An upright air duct in a robot holds a stack of filters and electrical cells. Six equal shelves carry them or press down on them from above.

- Datum: the centre of the duct, on the shelf's face. Inside, the duct is 93 mm wide; its back wall and its front lid lie 46.5 mm from the centre. Shelves slide in from the front.
- Tapping screws of 2.9 mm come through the side walls, 20 mm before and behind the centre and 10 mm behind the face.
- The three cells have 80 mm frames and M4 threads at (35.75, 35.75) and (-35.75, -35.75). The air passage is 76 mm round in one, the fan, and 62 mm square in the other two.
- At one shelf the lid is screwed on, at the centre, 10 mm behind the face; the shelf takes a clinch nut M4 there (hole 5.4).
- Two shelves stand back to back with their faces 35 mm apart.
- Heaviest cell 0.85 kg, with a filter of 0.16 kg standing on it; jolts of 3 g.
- 1,800 a year.

One shape for all six places keeps a single drawing and a single bend program, at the price of a few unused holes.

The load is small, (0.85 + 0.16) x 9.81 x 3 = 30 N, so 1.5 mm aluminium sheet is enough. It is laser cut and bent, with two side legs and a front tab.

Over the legs it measures 93 mm, the duct's own width, so the screws pull leg and wall together. Each leg is 16 mm deep with two 2.3 mm holes for the tapping screws. The back edge stops 1.5 mm short of the wall, clear of the duct's bend.

The tab is 30 mm wide, lies against the lid and takes the clinch nut. It is 17 mm deep: two back to back use 34 of the 35 mm.

The 76 mm opening matches the fan's passage and covers only the corners of the square ones, about 4% of their area. It leaves 7 mm of sheet at its narrowest, along the back edge. Two 4.5 mm holes take each cell's screws.

The part in build123d (millimetres):

```python
"""Duct shelf."""

import math
from build123d import *

DUCT_W = 96
DUCT_FRONT = 184
DUCT_T = 1.5
AIR_R = 138
AIR_BORE = 76
FAN_HOLES = 35.75
LID_FRONT = DUCT_FRONT + 0.5 + DUCT_T
SHELF_LEG = 16
SHELF_TAB = (30, 17)
DUCT_FLOOR_Z, FILTER_Z, FILTER_H, HEATER_Z, PLASMA_Z, PLASMA_H, CARBON_H, FAN_Z = 346, 420, 120, 580, 625, 140, 35, 836
CARBON_Z = PLASMA_Z + PLASMA_H
UP = (0, 0, 1)
CUT = Mode.SUBTRACT
SHELVES = [(DUCT_FLOOR_Z, 1), (FILTER_Z, 1), (FILTER_Z + FILTER_H + 1, -1), (HEATER_Z, 1), (PLASMA_Z, 1), (CARBON_Z + CARBON_H + 1, -1), (FAN_Z, 1)]  # face, and which way it looks
SHELF_HOLE_Z = -10
SHELF_SCREWS = [(-AIR_R + y, z + way * SHELF_HOLE_Z) for z, way in SHELVES for y in (-20, 20)]
FAN_BOLTS = [(FAN_HOLES, FAN_HOLES), (-FAN_HOLES, -FAN_HOLES)]


def outline(rows):
    """A polygon through (x, y) or (x, y, corner radius)."""
    with BuildSketch() as sketch:
        add(Face(Wire.make_polygon([row[:2] for row in rows])))
        for row in rows:
            if len(row) > 2:
                fillet(sketch.vertices().sort_by_distance((*row[:2], 0))[0], row[2])
    return sketch.sketch


def inset(rows, wall):
    """The rows moved to their left by a wall."""
    ways = [(Vector(b[:2]) - Vector(a[:2])).normalized() for a, b in zip(rows, rows[1:])]
    moved = []
    for row, before, after in zip(rows, [ways[0], *ways], [*ways, ways[-1]]):
        point = Vector(row[:2]) + Vector(UP).cross(before + after) * (wall / (1 + before.dot(after)))
        moved.append((point.X, point.Y, *(r - math.copysign(wall, before.cross(after).Z) for r in row[2:])))
    return moved


def strip(points, t):
    """The section of a bent sheet that lies left of the points, with an inside radius of one thickness."""
    turns = [(Vector(b) - Vector(a)).cross(Vector(c) - Vector(b)).Z for a, b, c in zip(points, points[1:], points[2:])]
    rows = [points[0], *((*p, 2 * t if turn > 0 else t) for p, turn in zip(points[1:], turns)), points[-1]]
    return outline(rows + inset(rows, t)[::-1])


def disc(d, at=(0, 0)):
    return Pos(*at) * Face(Wire.make_circle(d / 2))


def pad(sketch, z0, z1, mode=Mode.ADD, plane=Plane.XY):
    extrude(plane.offset(z0) * sketch, z1 - z0, dir=plane.z_dir, mode=mode)


def rod(d, z0, z1, at=(0, 0), mode=Mode.ADD, plane=Plane.XY):
    pad(disc(d, at), z0, z1, mode, plane)


def pierce(d, points, z0, z1, plane=Plane.XY):
    extrude([plane.offset(z0) * disc(d, p) for p in points], z1 - z0, dir=plane.z_dir, mode=CUT)


def make_duct_floor():
    """Its front tab takes a self-clinching nut M4 for the lid."""
    half, front, (wide, long) = DUCT_W / 2 - DUCT_T, AIR_R + DUCT_T - LID_FRONT, SHELF_TAB
    with BuildPart() as part:
        pad(strip([(half, -SHELF_LEG), (half, 0), (-half, 0), (-half, -SHELF_LEG)], DUCT_T), -45, -front - 2 * DUCT_T, plane=Plane.XZ)
        pad(strip([(0, 0), (front, 0), (front, -long)], DUCT_T), -wide / 2, wide / 2, plane=Plane.YZ)
        pierce(2.3, [(y + AIR_R, SHELF_HOLE_Z) for y, _ in SHELF_SCREWS[:2]], -half, half, Plane.YZ)
        pierce(5.4, [(0, SHELF_HOLE_Z)], 0, -front, Plane.XZ)
    return part.part


with BuildPart() as part:
    add(make_duct_floor())
    rod(AIR_BORE, -DUCT_T, 0, mode=CUT)
    pierce(4.5, FAN_BOLTS, -DUCT_T, 0)

result = part.part
```
